- Job: one of the uprights of a cage that carries a robot's roof, electronics and camera head, and to which its covers are screwed.
- Stands on a frame rail 40 mm wide. A lengthwise top beam, also 40 mm wide, has its underside 680 mm higher. Both are mild steel.
- Side panels lie flat against rail and upright together, held by M5 screws 70, 310 and 630 mm above the rail.
- Brackets and walls screw to the rear face with M5, 130, 410 and 630 mm above the rail.
- The same piece must serve at ten places, left and right.
- Load: up to 120 N sideways at the top.
- 200 a year, outdoors.

Side panels must lie flat on rail and post, so the post is 40 mm wide like the rail. I take stock box tube, 40 x 30 x 2 mm, sawn to 680 mm and drilled in a jig. Mild steel welds straight to both neighbours.

As a free-standing post it bends with 120 N x 610 mm = 73 Nm at the lowest side holes. About 2,200 mm³ is left there, so the stress is near 33 MPa. Strength is ample, and the section is there for stiffness and for its flat faces.

A 2 mm wall holds only two and a half turns of an M5 thread. The holes are therefore 7 mm, countersunk for blind rivet nuts. Both sides get the three side holes and the rear face gets its three. Nine holes in every post cost little, and one part then fits all ten places.

The part in CadQuery (millimetres):

```python
"""Post."""

import cadquery as cq

RAIL_H = 60
RAIL_Z = 570
RAIL_TOP = RAIL_Z + RAIL_H
CAGE_W = 40
CAGE_H = 30
CAGE_WALL = 2
CAGE_TOP = 1340
POST_SIDE_ZS, POST_REAR_ZS = (700, 940, 1260), (760, 1040, 1260)
RIVET_NUT = {5: (7, 12), 6: (9, 14), 8: (11, 16)}  # hole and length; the countersunk head is 2 wider


def rivet_seats(body, d, wall, face, zs):
    """Countersunk holes through one wall of a tube, for blind rivet nuts."""
    hole = RIVET_NUT[d][0]
    return (
        body.faces(face)
        .workplane(origin=(0, 0, 0))
        .pushPoints([(0, z) for z in zs])
        .cskHole(hole, hole + 2, 90, depth=wall + 1)
    )


def box_tube(w, h, wall, length, radius=None):
    """Cold-formed tube, EN 10219."""
    radius = radius or 2 * wall
    bore = (
        cq.Workplane("XY")
        .rect(w - 2 * wall, h - 2 * wall)
        .extrude(length)
        .edges("|Z")
        .fillet(radius - wall)
    )
    return cq.Workplane("XY").rect(w, h).extrude(length).edges("|Z").fillet(radius).cut(bore)


POST_L = CAGE_TOP - CAGE_H - RAIL_TOP

post = box_tube(CAGE_W, CAGE_H, CAGE_WALL, POST_L)
for side in (">X", "<X"):
    post = rivet_seats(post, 5, CAGE_WALL, side, [z - RAIL_TOP for z in POST_SIDE_ZS])
post = rivet_seats(post, 5, CAGE_WALL, ">Y", [z - RAIL_TOP for z in POST_REAR_ZS])

result = post
```
